A castor's parking brake works through its hollow swivel stem: a lever above pushes a rod down onto the tyre. Design the rod. Heights are from the floor.

- Stem: 6.2 bore from 109 to 188, then 9 wide up to 214.5. A return spring of 6.8 inside diameter stands in the wide part.
- The tyre's surface under the bore rises to 97.7. Released, the rod must clear it by at least 1.5; set, it moves down by about 4.6 and sinks into the tyre.
- On top sits a pressed-on head, its underside at 210, with a 5 mm bore 8.5 deep.
- The stem swivels freely round the rod.
- Parked on a ramp, the tyre drags the tip sideways with 101 N.
- Water and road salt run down the stem.
- 800 a year.

Salt water stands in that bore, and a seized rod means no brake, so it is stainless 304. Bright bar of 6 mm slides in the 6.2 bore as it comes and passes inside the spring. Only the ends are turned.

When set, the tip stands 14.1 below the stem. The tyre's 101 N then bends the rod with 1.4 N m, or 67 MPa at full diameter, which 304 bears easily. So I leave the lower part plain, without a neck.

The tip lies at 99.5, 1.8 clear of the tyre. It is flat, with a 0.5 chamfer so that it doesn't cut the tread. At 210 the rod steps down to 5.025 for 8 mm. The step seats the head at its height, and the 0.025 of excess holds it by press fit. A chamfer leads it in.

CAD program (OpenSCAD, mm):

```openscad
// Brake plunger.

$fn = 96;

PLUNGER_TIP = 99.5;
PLUNGER_HEAD = 210;
PLUNGER_GRIP = 8;

top = PLUNGER_HEAD + PLUNGER_GRIP;
tight = (5 + 0.025) / 2;

module brake_plunger() {
    rotate_extrude()
        polygon([
            [0, PLUNGER_TIP],
            [2.5, PLUNGER_TIP],
            [3, PLUNGER_TIP + 0.5],
            [3, PLUNGER_HEAD],
            [tight, PLUNGER_HEAD],
            [tight, top - 0.5],
            [tight - 0.5, top],
            [0, top]
        ]);
}

brake_plunger();
```
